One shaft carries a wiper motor's winding and drives the gearbox's worm wheel. Places along it are from the wheel's axis, towards the motor.

- Wheel: acetal, 50 teeth, module 1, pitch radius 25.1 mm, teeth 0.3 mm thicker than standard. The axes are 31 mm apart. One turn of the shaft moves one tooth, with 0.2 mm of backlash.
- Nose bush, 7.5 mm bore: −21 to −15 mm.
- Ball bearing 608 (8 × 22 × 7 mm): 24 to 31 mm. It must take thrust both ways.
- Commutator: 35.5 to 51.5 mm. Wound core: 71.5 to 101.5 mm. Both have 7.5 mm bores and go on from the motor's end.
- Rear bush, 7.5 mm bore: 116.5 to 122.5 mm. A wall stands at 124.5 mm.
- Stall: 0.82 N m, and 1,000 N of thrust.
- Runs at up to 3,400 rpm in grease. 100,000 a year.

Bearing, commutator and core all come on from the motor's end, so the diameters fall that way: an 11 mm shoulder, an 8 mm seat, 7.54 mm over the knurl for core and commutator, and a 7.46 mm journal. The blank is cold headed from 23MnB4, then the worm is cut and the seats are ground.

The axes and the wheel fix the worm's pitch diameter at 2 × (31 − 25.1) = 11.8 mm. It is 13.8 mm outside, 9.3 mm at the root and 22 mm long. Its thread is thinned by 0.5 mm at the pitch line: 0.3 for the wheel's thicker teeth and 0.2 for backlash. Steel can spare that. A 5 mm relief behind the worm lets the tool run out.

Thrust one way goes through the shoulder into the bearing's inner ring. For the other way, a bead 0.6 mm high is rolled up from the shaft behind the ring. The nose is 7.4 mm, with 0.1 mm of play, so it steadies the worm without fighting the bearing.

The part in CadQuery (millimetres):

```python
"""Armature shaft."""

from math import asin, cos, degrees, pi, radians, tan
import cadquery as cq

RUNNING, TIGHT = 0.04, 0.04  # play and interference on a diameter
BEARING_X = 24
BEARING_WIDTH = 7
BEAD = 0.6  # rolled up from the shaft against the bearing's inner ring
NOSE_X = -22
NOSE_BUSH = (7.5, 11, 6, 0.06)
NOSE_PLAY = 0.1
MODULE = 1
WORM_PITCH_D = 11.8
WORM_LENGTH = 22
WORM_RELIEF, SHOULDER_D = 5, 11
PRESSURE_ANGLE, BACKLASH, TOOTH_GAIN = 20, 0.2, 0.3  # the plastic teeth are thickened at the cost of the steel thread
SHAFT_D, ROTOR_D, JOURNAL_X, SHAFT_END = 8, 7.5, 110, 123  # knurled under commutator and core
COMMUTATOR_X = 35.5
HELIX = degrees(asin(MODULE / WORM_PITCH_D))
LEAD = pi * MODULE / cos(radians(HELIX))
WORM_D = WORM_PITCH_D + 2 * MODULE
WORM_ROOT_D = WORM_PITCH_D - 2.5 * MODULE
WORM_GAP = LEAD / 2 + TOOTH_GAIN + BACKLASH - 2.5 * MODULE * tan(radians(PRESSURE_ANGLE))
LOCK_X = BEARING_X + BEARING_WIDTH

tip, crest, root, shoulder = -WORM_LENGTH / 2, WORM_D / 2, WORM_ROOT_D / 2, SHOULDER_D / 2
nose, seat, rotor, journal = (NOSE_BUSH[0] - NOSE_PLAY) / 2, SHAFT_D / 2, (ROTOR_D + TIGHT) / 2, (ROTOR_D - RUNNING) / 2
bead = [(seat, LOCK_X), (seat + BEAD, LOCK_X), (seat + BEAD, LOCK_X + BEAD), (seat - 0.5, LOCK_X + 2 * BEAD), (seat, LOCK_X + 5 * BEAD)]
shaft = (
    cq.Workplane("XZ")
    .polyline([
        (0, NOSE_X), (nose - 0.5, NOSE_X), (nose, NOSE_X + 0.5), (nose, tip), (crest - 0.5, tip), (crest, tip + 0.5), (crest, -tip),
        (root, -tip), (root, WORM_RELIEF - tip), (shoulder, WORM_RELIEF - tip), (shoulder, BEARING_X), (seat, BEARING_X), *bead,
        (seat, COMMUTATOR_X), (rotor, COMMUTATOR_X), (rotor, JOURNAL_X),
        (journal, JOURNAL_X), (journal, SHAFT_END - 0.5), (journal - 0.5, SHAFT_END), (0, SHAFT_END),
    ])
    .close()
    .revolve(360, (0, 0, 0), (0, 1, 0))
)

wide = WORM_GAP / 2 + (crest + 0.1 - root) * tan(radians(PRESSURE_ANGLE))
turn = (
    cq.Workplane("XZ")
    .polyline([(root + 0.01, -WORM_GAP / 2), (crest + 0.1, -wide), (crest + 0.1, wide), (root + 0.01, WORM_GAP / 2)])
    .close()
    .sweep(cq.Workplane(obj=cq.Wire.makeHelix(LEAD, LEAD, root)), isFrenet=True)
)
for k in range(-4, 4):
    shaft = shaft.cut(turn.translate((0, 0, k * LEAD)))

result = shaft
```
